In a toy with a spinning light ring, this lever lets the ring turn freely forward and stops it dead in reverse. Datum: the lever's pivot, x and z across it, y along it from the gearbox's middle.
- Pivot: steel pin, 1.5 mm, between cheeks at y = ±5.15.
- The ring's shaft is at (12, 9). Two 4 mm pins circle it at 7.5 radius, from y = -0.4 to 2.6. In reverse a pin must stop with its centre at (4.5, 9), moving down.
- Forward, the pins push the lever aside twice a turn at 500 rpm.
- A fixed anvil, 1.5 wide, has its top at (4.5, -2.6). A fixed rib at (-7.8, -4.6) may end the swing.
- A coil spring, 3 mm outside and 2.6 inside, stands on the floor at (-5, -9.3), y = 0.7, and pushes up with about 0.2 N.
- Forcing the parked ring puts 80 N on the lever.
- 100,000 a year.

80 N is a lot for a 1.5 mm pin in plastic cheeks, so I keep it off the pivot. The nose ends flat at z = 7, right under the stopped pin, and a heel at z = -2.6 stands on the anvil directly below. The lever is then a short, slightly bent strut. With 2.8 mm of thickness on a 1.5 mm anvil, the pressure is 80 / (2.8 x 1.5) = 19 MPa, which nylon takes. Nylon also stands the knocks of a thousand lifts a minute.

The body lies from y = -0.7 to 2.1, in the path of the pins. A 3.6 mm hub runs almost from cheek to cheek, to ±5.05, so the lever can't tip; its 1.6 mm bore swings freely.

The tail carries a peg, 1.8 x 1.3 mm, that fits inside the spring. The tail reaches on to x = -9, where it meets the rib after 25 degrees, so a hard flick can't crush the spring. The whole outline is drawn along the pivot, with no slides.

CAD program (FreeCAD, mm):

```python
"""Pawl."""

import math

import FreeCAD as App
import Part
from FreeCAD import Vector

DRAFT = 0.55
THRUST_Y = 5.05
AXLE_BORE = 1.6
PAWL_FACE = (-0.7, 2.1)
PAWL_HUB_D = 3.6
PAWL_END = -9  # the tail reaches past the spring to its stop
PAWL_OUTLINE = [(5.3, 7), (3.3, 7), (-1.2, 1), (PAWL_END, 0.7), (PAWL_END, -0.9), (0, -0.9), (3.5, -2.6), (5.4, -2.6),
                (5.4, -1.4), (3.8, 1)]  # nose, tail and heel
PAWL_TAIL = -5
PAWL_SEAT = -0.9
PAWL_PEG_W = 1.8
PAWL_PEG_L = 1.7
PAWL_Y = sum(PAWL_FACE) / 2
SLOPE = math.tan(math.radians(DRAFT))


def polygon(y, points):
    """The closed outline at y, with x and z as its coordinates."""
    corners = [Vector(x, y, z) for x, z in points]
    return Part.makePolygon(corners + corners[:1])


def inset(points, d):
    """The counterclockwise outline with every side moved in by d."""
    normals = []
    for (x1, z1), (x2, z2) in zip(points, points[1:] + points[:1]):
        length = math.hypot(x2 - x1, z2 - z1)
        normals.append(((z1 - z2) / length, (x2 - x1) / length))
    moved = []
    for i, (x, z) in enumerate(points):
        (ax, az), (bx, bz) = normals[i - 1], normals[i]
        k = d / (1 + ax * bx + az * bz)
        moved.append((x + k * (ax + bx), z + k * (az + bz)))
    return moved


def tapered_disc(d, length, direction):
    """A round boss from the middle of the pawl, drafted along its length."""
    return Part.makeCone(d / 2, d / 2 - length * SLOPE, length, Vector(0, PAWL_Y, 0), direction)


# half of the pawl's thickness, mirrored about its middle
half = (PAWL_FACE[1] - PAWL_FACE[0]) / 2
blade = Part.makeLoft([polygon(PAWL_Y, PAWL_OUTLINE),
                       polygon(PAWL_Y + half, inset(PAWL_OUTLINE, half * SLOPE))], True, True)
blade = blade.fuse(tapered_disc(PAWL_HUB_D + 0.2, half, Vector(0, 1, 0)))
solids = [blade.mirror(Vector(0, PAWL_Y, 0), Vector(0, 1, 0))]

for end in (THRUST_Y, -THRUST_Y):
    solids.append(tapered_disc(PAWL_HUB_D, abs(end - PAWL_Y), Vector(0, math.copysign(1, end), 0)))

solids.append(Part.makeBox(PAWL_PEG_W, 1.3, PAWL_PEG_L + 0.3,
                           Vector(PAWL_TAIL - PAWL_PEG_W / 2, PAWL_Y - 1.3 / 2, PAWL_SEAT - PAWL_PEG_L)))
part = blade.multiFuse(solids).removeSplitter()

# axle bore, countersunk at 90 degrees
top = Vector(0, THRUST_Y, 0)
down = Vector(0, -1, 0)
part = part.cut(Part.makeCylinder(AXLE_BORE / 2, 2 * THRUST_Y, top, down))
part = part.cut(Part.makeCone(AXLE_BORE / 2 + 0.25, AXLE_BORE / 2, 0.25, top, down))

result = part
Part.show(result)
```
